The middle case is the backbone of a small outdoor servo, between a top case and a bottom cover. Datum: lower joint face z = 0, centre of the 40.5 x 20 mm body, output towards +x.

- Motor, 17 x 18, at x = −10.05: mounting face z = 17.2, pilot 5 x 1, M1.6 at y = ±5.5, 3.5 mm pinion up to z = 20.6. It sheds 1.3 W.
- Sensor, 9 x 6, at x = 10.15: same face, pilot 5 x 0.8, M1.6 at y = ±6.1, 3 mm shaft rising.
- Bearing, 5 mm bore, 4 wide, above that sensor from z = 20.8: 491 N.
- Bushes, 4.5 mm: x = −1.35, seat z = 19.2; x = −10.8, seat z = 24.6, inside the 7.4 mm dome of the second wheel, which is 14.8 mm across and turns from z = 20.75 up.
- First wheel, 15.1 x 1, at x = −1.35 from z = 19.5, meshes with the motor pinion.
- Both covers: 17.8 mm wide registers; M2 screws at 36.1 x 15.6 and (2.85, ±7.6); an O-ring of 0.6 mm cord in each joint.
- Post in the bottom cover's register, 2.8 mm radius, round the screw at (18.05, 7.8): up to z = −0.45.
- Control board, 0.8 thick: top face at z = −1.2, pressed up against this part by a thermal pad.
- Lead socket, 9.4 x 4.15 x 7.6, in the +x end from z = 0.8.
- 1,500 yearly.

Motor, bushes and bearing must stay in line to hundredths, so one 2 mm deck carries them all, in one piece with the walls. It is milled from 6061-T6. The deck's register, both bush seats and the bearing boss are cut in one set-up.

The bearing sits on a hollow boss, 4.99 mm outside and 3.2 mm inside for the sensor's shaft. At its shoulder 491 N x 2 mm / 10.1 mm³ gives 97 MPa, well under yield. The rear bush stands on a 7 mm tower over the motor pinion. A 1.6 mm high window lets the first wheel slide in from the side.

Below, the motor pocket is 17.1 mm across, so heat crosses only a thin gap. Five grooves, 0.5 mm deep, add surface outside. Higher up, the channel between the pockets narrows to 11.2 mm, which leaves 1 mm of wall beside the threads of the two top screws. Spigots above and below centre the covers with 0.03 mm a side.

The part in CadQuery (millimetres):

```python
"""Middle case. One piece with the gear deck, which carries motor, sensor, two bushes and the lower bearing."""

import math
import cadquery as cq

LENGTH, WIDTH, CORNER_R = 40.5, 20, 1.2
COVER_Z, SEAM_Z = 4.3, 22.5  # the two case joints
LEDGE_Z = 37
OUTPUT_X = LENGTH / 2 - 10.1
GROOVE_Z, GROOVE_PITCH, GROOVE_W, GROOVE_DEPTH = 7.1, 2.8, 1.4, 0.5
GROOVE_ENDS = (7.6, 9.1, 10.1, 9.1, 7.6)  # from the middle of the side, lowest groove first
GROOVE_RUNOUT_R = 6
TOP_SCREW_AT = (OUTPUT_X - 7.3, 7.6)
M16 = 1.6
M16_CLEAR = 1.8
M2, M2_PITCH, M2_CLEAR = 2, 0.4, 2.2
TOP_SCREW_L = 18
CASE_SCREW_PITCH = (36.1, 15.6)
MOTOR_SCREW_SINK = (3.3, 0.4)  # keeps their heads under the second wheel
TAP_PAST, DRILL_PAST = 0.8, 0.8  # thread beyond a screw's tip, and core hole beyond the thread
STAGES = ((0.3, 9, 49), (0.3, 15, 48), (0.4, 11, 36), (0.5, 13, 33))
SHIFT, WHEEL_SHIFTS = 0.4, (-0.4, -0.4, -0.275, -0.4)  # pinions are shifted out, wheels in; the two middle stages span the same axes
CENTRES = [module * ((pinion + wheel) / 2 + SHIFT + shift) for (module, pinion, wheel), shift in zip(STAGES, WHEEL_SHIFTS)]
CENTRE_X = OUTPUT_X - CENTRES[3]
MOTOR_X, REAR_X = CENTRE_X - CENTRES[0], CENTRE_X - CENTRES[1]
RING_SLIP = 0.01
PLAY = 0.03
LEAD_IN = 0.3
DECK_FOOT_Z, DECK_Z = 21.5, 23.5  # the deck is the middle case's roof
SKIRT_Z = 25.1
SOCKET_HALF = 8.9
SPIGOT_HALF = SOCKET_HALF - PLAY  # of the deck and of the lip; a seal is stretched round each
OCTAGON_CORE = 6.5  # its corners are rounded about a core this half wide
POCKET_R, BAY_R, CHANNEL_W, WAIST_Z = 8.55, 8.2, 11.2, 16.3  # above the waist the walls thicken for the top screws
LIP_GAP = (6, 0.8)
EDGE = 0.2
TOWER_D, TOWER_Z, WINDOW_H, WINDOW_X = 7, 28.9, 1.6, 1.65  # over the motor pinion
BUSH_D = 4.5
BUSH_SEAT_L, REAM_STOCK, REAMER_ROOM = 2, 0.2, 0.5  # blind seats
LOWER_BEARING = (5, 13, 4)
RING_WALL = 0.75
MOTOR_PILOT = (5, 1)
MOTOR_SCREW_Y = 5.5
SENSOR_PILOT = (5, 0.8)
SENSOR_BORE = 3.2
SENSOR_SCREW_Y = 6.1
BOARD_Z = 2.3
BOARD_T = 0.8
LIP_Z = BOARD_Z + BOARD_T  # the thermal pad keeps the board up against the lip
JACK_L, JACK_W, JACK_H, JACK_R, JACK_Z, JACK_GAP = 7.6, 9.4, 4.15, 1, 5.1, 0.05  # lead socket, sealed with epoxy in a window of the end wall


def four(pitch):
    return [(i * pitch[0] / 2, j * pitch[1] / 2) for i, j in ((1, 1), (-1, 1), (-1, -1), (1, -1))]


def pair(x, y):
    return [(x, y), (x, -y)]


def at(z):
    """Level workplane by its height in the servo; the piece's origin lies at the height COVER_Z."""
    return cq.Workplane("XY", origin=(0, 0, z - COVER_Z))


CASE_SCREWS, TOP_SCREWS = four(CASE_SCREW_PITCH), pair(*TOP_SCREW_AT)
MOTOR_SCREWS, SENSOR_SCREWS = pair(MOTOR_X, MOTOR_SCREW_Y), pair(OUTPUT_X, SENSOR_SCREW_Y)
PIN_AXES, MOTOR_AXIS = [(CENTRE_X, 0), (REAR_X, 0)], (MOTOR_X, 0)
TOP_THREAD_L = SEAM_Z - (LEDGE_Z - TOP_SCREW_L) + TAP_PAST
MOTOR_SEAT_L = DECK_Z + WINDOW_H - REAMER_ROOM - DECK_FOOT_Z
LIP_GAPS = [(MOTOR_X, 90), (MOTOR_X, -90), (OUTPUT_X, 45)]  # from an axis outward: beside the motor, and for the cover's post
LOWER_JOURNAL_D = LOWER_BEARING[0] - RING_SLIP


def octagon(half, z, height):
    """The register of the case joints; it passes inside the four corner screws."""
    return (
        at(z)
        .rect(2 * (OUTPUT_X + half), 2 * half)
        .extrude(height)
        .edges("|Z")
        .chamfer(half * (2 - math.sqrt(2)))
        .edges("|Z")
        .fillet(half - OCTAGON_CORE)
    )


def bay(channel_w, z, height):
    """Inside the middle case: motor pocket, sensor bay and the channel between them."""
    y = channel_w / 2
    pocket_x = MOTOR_X + math.sqrt(POCKET_R**2 - y**2)
    bay_x = OUTPUT_X - math.sqrt(BAY_R**2 - y**2)
    return (
        at(z)
        .moveTo(pocket_x, y)
        .lineTo(bay_x, y)
        .threePointArc((OUTPUT_X + BAY_R, 0), (bay_x, -y))
        .lineTo(pocket_x, -y)
        .threePointArc((MOTOR_X - POCKET_R, 0), (pocket_x, y))
        .close()
        .extrude(height)
    )


def groove_centre(end):
    """Where a groove that ends at this distance from the middle reaches its full depth."""
    return end + math.sqrt(GROOVE_DEPTH * (2 * GROOVE_RUNOUT_R - GROOVE_DEPTH))


def groove(end, z):
    """A groove round both ends, drawn for one corner of the case."""
    x, y, r = LENGTH / 2 - GROOVE_DEPTH, WIDTH / 2 - GROOVE_DEPTH, CORNER_R - GROOVE_DEPTH
    return (
        at(z)
        .moveTo(x, 0)
        .lineTo(x, y - r)
        .tangentArcPoint((x - r, y), relative=False)
        .lineTo(groove_centre(end), y)
        .tangentArcPoint((end, WIDTH / 2), relative=False)
        .lineTo(end, WIDTH / 2 + 1)
        .lineTo(LENGTH / 2 + 1, WIDTH / 2 + 1)
        .lineTo(LENGTH / 2 + 1, 0)
        .close()
        .extrude(GROOVE_W)
        .mirror("XZ", union=True)
        .mirror("YZ", union=True)
    )


def bore(z, places, d, depth):
    """Cutter for flat-bottomed holes, upward from the height z (downward if depth is negative)."""
    return at(z).pushPoints(places).circle(d / 2).extrude(depth)


def lead_in(z, place, d, size):
    """Cutter for the chamfered mouth of a hole, which runs upward from the height z (downward if size is negative)."""
    return cq.Solid.makeCone(
        d / 2 + abs(size),
        d / 2 - abs(size),
        2 * abs(size),
        cq.Vector(*place, z - COVER_Z),
        cq.Vector(0, 0, math.copysign(1, size)),
    )


def blind_seat(z, place, d, depth):
    """Cutter for a reamed seat (H7), with a lead-in and room for the reamer's nose."""
    way = math.copysign(1, depth)
    return (
        bore(z, [place], d, depth)
        .union(bore(z, [place], d - REAM_STOCK, depth + way * REAMER_ROOM))
        .union(lead_in(z, place, d, way * LEAD_IN))
    )


axis = [(OUTPUT_X, 0)]
middle = (
    cq.Workplane("XY")
    .box(LENGTH, WIDTH, SEAM_Z - COVER_Z, centered=(True, True, False))
    .edges("|Z")
    .fillet(CORNER_R)
)

# Cooling grooves round both ends
for k, end in enumerate(GROOVE_ENDS):
    middle = middle.cut(groove(end, GROOVE_Z + k * GROOVE_PITCH))

# The lip centres the bottom cover and the deck centres the top case
lip = octagon(SPIGOT_HALF, LIP_Z, COVER_Z - LIP_Z).edges("<Z").chamfer(EDGE)
notches = (
    at(SEAM_Z)
    .pushPoints(pair(TOP_SCREW_AT[0], TOP_SCREW_AT[1] + M2 / 2))
    .slot2D(M2 + M2_CLEAR, M2_CLEAR, 90)
    .extrude(DECK_Z - SEAM_Z)
)  # notches for the top screws
deck = octagon(SPIGOT_HALF, SEAM_Z, DECK_Z - SEAM_Z).cut(notches).edges(">Z").chamfer(EDGE)
middle = middle.union(lip).union(deck)

# Hollow boss for the lower bearing
skirt = at(DECK_Z).pushPoints(axis).circle(LOWER_BEARING[0] / 2 + RING_WALL).extrude(SKIRT_Z - DECK_Z)
journal = (
    at(DECK_Z)
    .pushPoints(axis)
    .circle(LOWER_JOURNAL_D / 2)
    .extrude(TOWER_Z - DECK_Z)
    .edges(">Z")
    .chamfer(LEAD_IN)
)
middle = middle.union(skirt).union(journal)

# Tower over the motor pinion, with a window for the first wheel
tower = at(DECK_Z).pushPoints(PIN_AXES[1:]).circle(TOWER_D / 2).extrude(TOWER_Z - DECK_Z)
window = (
    cq.Workplane("XY")
    .box(TOWER_D, TOWER_D, WINDOW_H, centered=(False, True, False))
    .translate((REAR_X + WINDOW_X, 0, DECK_Z - COVER_Z))
)
middle = middle.union(tower.cut(window))

# Motor pocket and sensor bay, gaps in the lip, and the lead socket's window
middle = middle.cut(bay(2 * BAY_R, LIP_Z, WAIST_Z - LIP_Z))
middle = middle.cut(bay(CHANNEL_W, WAIST_Z, DECK_FOOT_Z - WAIST_Z))
for x, angle in LIP_GAPS:
    gap = (
        cq.Workplane("XY")
        .box(WIDTH / 2, *LIP_GAP, centered=(False, True, False))
        .rotate((0, 0, 0), (0, 0, 1), angle)
        .translate((x, 0, LIP_Z - COVER_Z))
    )
    middle = middle.cut(gap)
jack = (
    cq.Workplane("XY")
    .box(JACK_L, JACK_W + 2 * JACK_GAP, JACK_H + 2 * JACK_GAP)
    .edges("|X")
    .fillet(JACK_R + JACK_GAP)
    .translate((LENGTH / 2 - JACK_L / 2, 0, JACK_Z + JACK_H / 2 - COVER_Z))
)
middle = middle.cut(jack)

# Seats of motor, sensor and bushes
middle = (
    middle.cut(blind_seat(DECK_FOOT_Z, MOTOR_AXIS, MOTOR_PILOT[0], MOTOR_SEAT_L))
    .cut(bore(DECK_FOOT_Z, axis, SENSOR_BORE, TOWER_Z - DECK_FOOT_Z))
    .cut(bore(DECK_FOOT_Z, axis, SENSOR_PILOT[0], SENSOR_PILOT[1] + EDGE))
    .cut(bore(DECK_Z, PIN_AXES[:1], BUSH_D, DECK_FOOT_Z - DECK_Z))
    .cut(lead_in(DECK_Z, PIN_AXES[0], BUSH_D, -LEAD_IN))
    .cut(blind_seat(TOWER_Z, PIN_AXES[1], BUSH_D, -BUSH_SEAT_L))
)

# Screw holes
middle = (
    middle.cut(bore(COVER_Z, CASE_SCREWS, M2_CLEAR, SEAM_Z - COVER_Z))
    .cut(bore(SEAM_Z, TOP_SCREWS, M2, -TOP_THREAD_L))
    .cut(bore(SEAM_Z, TOP_SCREWS, M2 - M2_PITCH, -TOP_THREAD_L - DRILL_PAST))
)
for places, d in ((MOTOR_SCREWS, M16_CLEAR), (SENSOR_SCREWS, M16)):
    middle = middle.cut(bore(DECK_Z, places, d, DECK_FOOT_Z - DECK_Z))
middle = middle.cut(bore(DECK_Z, MOTOR_SCREWS, MOTOR_SCREW_SINK[0], -MOTOR_SCREW_SINK[1]))

result = middle
```
